- Carries heat from a drone motor's speed controller into the cast aluminium housing above it.
- Housing side: a flat pedestal face, 19.2 x 42 mm with 2 mm corners.
- Board side: the flat back of the circuit board, parallel to that face. Screws on fixed posts hold the gap at 0.8 mm; casting and board tolerances vary it slightly.
- Heat: about 30 W, taken as 3 per cent of the 1 kW that one motor draws in hover.
- The board runs at 52 V and the housing is metal, so the path must insulate.
- Vibration in flight; 0 to 40 °C outside.
- It must stay in place while the board is offered up from below.
- 90,000 a year.

A hard spacer would touch at a few points only, and grease can't be relied on to fill and insulate a 0.8 mm gap. I use soft silicone gap filler, which insulates against 52 V and follows both faces.

The sheet is 1 mm thick. In the 0.8 mm gap it is squeezed by 20 per cent, so it still touches when tolerances open the gap a little, without bending the board much.

The pad covers the whole pedestal, 19.2 x 42 mm, about 800 mm². With an ordinary 3 W/m K grade its resistance is 0.0008 / (3 x 0.0008) = 0.33 K/W, or 10 K at 30 W. Its tacky face holds it to the housing during assembly. The plain outline with 2 mm corners is cut on a steel-rule die and needs no holes.

CAD program (FreeCAD, mm):

```python
"""Thermal pad."""

import FreeCAD as App
import Part
from FreeCAD import Vector

PEDESTAL = (16.8, 36, 21)
THERMAL_PAD_T = 1

x0, x1, y = PEDESTAL
t = THERMAL_PAD_T

piece = Part.makeBox(x1 - x0, 2 * y, t, Vector(x0, -y, 0))
corners = [e for e in piece.Edges if abs(e.CenterOfMass.z - t / 2) < 1e-6]

result = piece.makeFillet(2, corners)
Part.show(result)
```
